Inside each hollow leg of a walking toy robot, a strut keeps the foot level while the leg swings 8° each way. Its lower end turns on a 3 mm steel pin, the datum, between faces 8.4 mm apart; its upper end turns on a 4 mm steel rod 103 mm above, between ribs 8.6 mm apart; and just above the pin it leaves the gear housing through a slot 8.8 mm long from front to back, whose top edge is 6.2 mm up. If a child leans on the robot, one strut may have to carry 118 N in compression, and 200,000 are needed a year with no upkeep.

A slim strut 103 mm long fails by buckling first. A plain acetal bar 4 mm square would buckle at about 52 N, less than half the load. An I-section 6 mm deep and 7.8 mm wide, with 1.4 mm flanges and a 1.6 mm web, has about 105 mm⁴ in its weaker direction: π² × 2,600 × 105 / 103² = 254 N, twice what is asked.

The 6 mm depth also passes the housing's slot, since the strut moves only 6.2 × sin 8° = 0.9 mm there.

Both eyes are 8 mm wide, which fills the space between the guiding faces and keeps pressure low: 118 / (3 × 8) = 5 MPa at the smaller pin. The bores are 3.1 and 4.1 mm.

Acetal runs on steel without upkeep. The I-section has even walls and no thick core to sink, and it parts down the middle in a simple mould, gated at an eye.

The model, in build123d:

```python
"""Leg link. An I-section strut, with an eye for the link pin and one for the hip rod."""

import math
from build123d import *

SIDE = Plane.YZ
CUT = Mode.SUBTRACT
DRAFT = 1.5


def oblong(u0, u1, v0, v1, radius=0):
    return [(u0, v0, radius), (u1, v0, radius), (u1, v1, radius), (u0, v1, radius)]


HIP = (12, 140)
ANKLE = (12, 37)
ROD_D = 4
PIN_D, PIN_PLAY = 3, 0.1  # at the ankles
LINK_DEPTH, LINK_WIDTH, LINK_FLANGE, LINK_WEB = 6, 8, 1.4, 1.6


def ring(plane, outline, height=0, side=1):
    """The outline as a wire with rounded corners, at a height or on a slope (height, at v, rise)."""
    level, at, rise = height if isinstance(height, tuple) else (height, 0, 0)
    points = [plane.from_local_coords((u, v, side * (level + rise * (v - at)))) for u, v, _ in outline]
    corners = []
    for before, point, after, (*_, radius) in zip(points[-1:] + points, points, points[1:] + points[:1], outline):
        back, ahead = (before - point).normalized(), (after - point).normalized()
        half = math.radians(back.get_angle(ahead)) / 2
        run = min(radius / math.tan(half), 0.48 * (before - point).length, 0.48 * (after - point).length)
        sag = run * (1 - math.sin(half)) / math.cos(half)
        corners.append((point + back * run, point + (back + ahead).normalized() * sag, point + ahead * run) if radius else (point,))
    edges = []
    for corner, following in zip(corners, corners[1:] + corners[:1]):
        edges += [Edge.make_three_point_arc(*corner)] if len(corner) == 3 else []
        edges.append(Edge.make_line(corner[-1], following[0]))
    return Wire(edges)


def inset(outline, amount):
    """The outline moved inward; outward if the amount is negative."""
    points = [Vector(u, v) for u, v, _ in outline]
    sense = math.copysign(1, sum(a.cross(b).Z for a, b in zip(points, points[1:] + points[:1])))
    moved = []
    for before, point, after, (*_, radius) in zip(points[-1:] + points, points, points[1:] + points[:1], outline):
        come, go = (point - before).normalized(), (after - point).normalized()
        normal = Vector(0, 0, sense).cross(come + go) / (1 + come.dot(go))
        bend = math.copysign(1, sense * come.cross(go).Z)
        moved.append((point.X + amount * normal.X, point.Y + amount * normal.Y, radius and max(radius - bend * amount, 0.3)))
    return moved


def between(first, second, share):
    """A level part of the way from one level to another."""
    mix = lambda a, b: tuple(p + (q - p) * share for p, q in zip(a, b))
    return mix(first[0], second[0]), [mix(a, b) for a, b in zip(first[1], second[1])]


def form(plane, levels, side=1, wall=0):
    """A drafted body lofted through its levels and blended at each; with a wall, the room inside it."""
    stations = []
    for k, (height, outline, _) in enumerate(levels):
        outline = outline if isinstance(outline, list) else inset(levels[0][1], outline)
        level, at, rise = height if isinstance(height, tuple) else (height, 0, 0)
        drop = wall * (0 if k == 0 else 1 if k == len(levels) - 1 else 0.4)
        stations.append(((level - drop - at * rise, 0, rise), inset(outline, wall) if wall else outline))
    steps = [[Vector(q[0] - p[0], q[1] - p[1], b[0][0] + b[0][2] * q[1] - a[0][0] - a[0][2] * p[1]) for p, q in zip(a[1], b[1])] for a, b in zip(stations, stations[1:])]
    lengths = [sum(v.length for v in step) / len(step) for step in steps]
    lofts, last = [], ring(plane, stations[0][1], stations[0][0], side)
    faces = [Face(last)]
    for k, station in enumerate(stations[1:], 1):
        radius, top = levels[k][2] - wall, k == len(levels) - 1
        path = [station]
        if radius > (0.9 if wall else 0):
            turn = max(90 - v.get_angle(Vector(0, 0, math.copysign(1, v.Z))) if top else v.get_angle(w) for v, w in zip(steps[k - 1], steps[k - 1 + (not top)]))
            run = radius * math.tan(math.radians(turn) / 2)
            start = between(station, stations[k - 1], min(run / lengths[k - 1], 0.46))
            end = (station[0], inset(station[1], run)) if top else between(station, stations[k + 1], min(run / lengths[k], 0.46))
            path = [start, between(between(start, end, 0.5), station, 0.5), end]
        wires = [ring(plane, outline, height, side) for height, outline in path]
        lofts += [Shell.make_loft([last, wires[0]], ruled=True)] + ([Shell.make_loft(wires)] if len(wires) > 1 else [])
        last = wires[-1]
    faces += [Face(f.outer_wire()) if f.is_planar else f for shell in lofts for f in shell.faces()] + [Face(last)]
    return Solid(Shell(faces))


def pad(plane, outline, start, end, side=1, draft=DRAFT, blend=0):
    """The outline drawn from one height to another, narrowing as it goes."""
    if not draft and not blend:
        return Solid.extrude(Face(ring(plane, outline, start, side)), plane.z_dir * side * (end - start))
    return form(plane, [(start, outline, 0), (end, abs(end - start) * math.tan(math.radians(draft)), blend)], side)


def turned(plane, spot, profile, side=1):
    """A profile of (radius, height) or (radius, height, corner radius) revolved about the plane's normal at a spot."""
    section = Plane(plane.from_local_coords((*spot, 0)), x_dir=plane.x_dir, z_dir=plane.x_dir.cross(plane.z_dir * side))
    return Solid.revolve(Face(ring(section, [(*p, 0)[:3] for p in profile])), 360, Axis(section.origin, plane.z_dir))


def lead_in_bore(plane, spot, d, start, end, lead=0.3):
    return turned(plane, spot, [(0, start), (d / 2 + lead, start), (d / 2, start + lead), (d / 2, end - lead), (d / 2 + lead, end), (0, end)])


length, flange, eye = HIP[1] - ANKLE[1], (LINK_DEPTH - LINK_FLANGE) / 2, LINK_WIDTH / 2
with BuildPart() as part:
    with BuildSketch(SIDE):
        with Locations((0, length / 2)):
            Rectangle(2 * flange, length)
    extrude(amount=LINK_WEB / 2, both=True)
    add([pad(SIDE, oblong(y - LINK_FLANGE / 2, y + LINK_FLANGE / 2, 0, length), 0, eye - 0.1, way, 1) for y in (-flange, flange) for way in (1, -1)])
    for z, d in ((0, PIN_D), (length, ROD_D)):
        add(turned(SIDE, (0, z), [(0, -eye), (d / 2 + 1.6, -eye), (d / 2 + 1.7, 0), (d / 2 + 1.6, eye), (0, eye)]))
        add(lead_in_bore(SIDE, (0, z), d + PIN_PLAY, -eye, eye), mode=CUT)

result = part.part
```
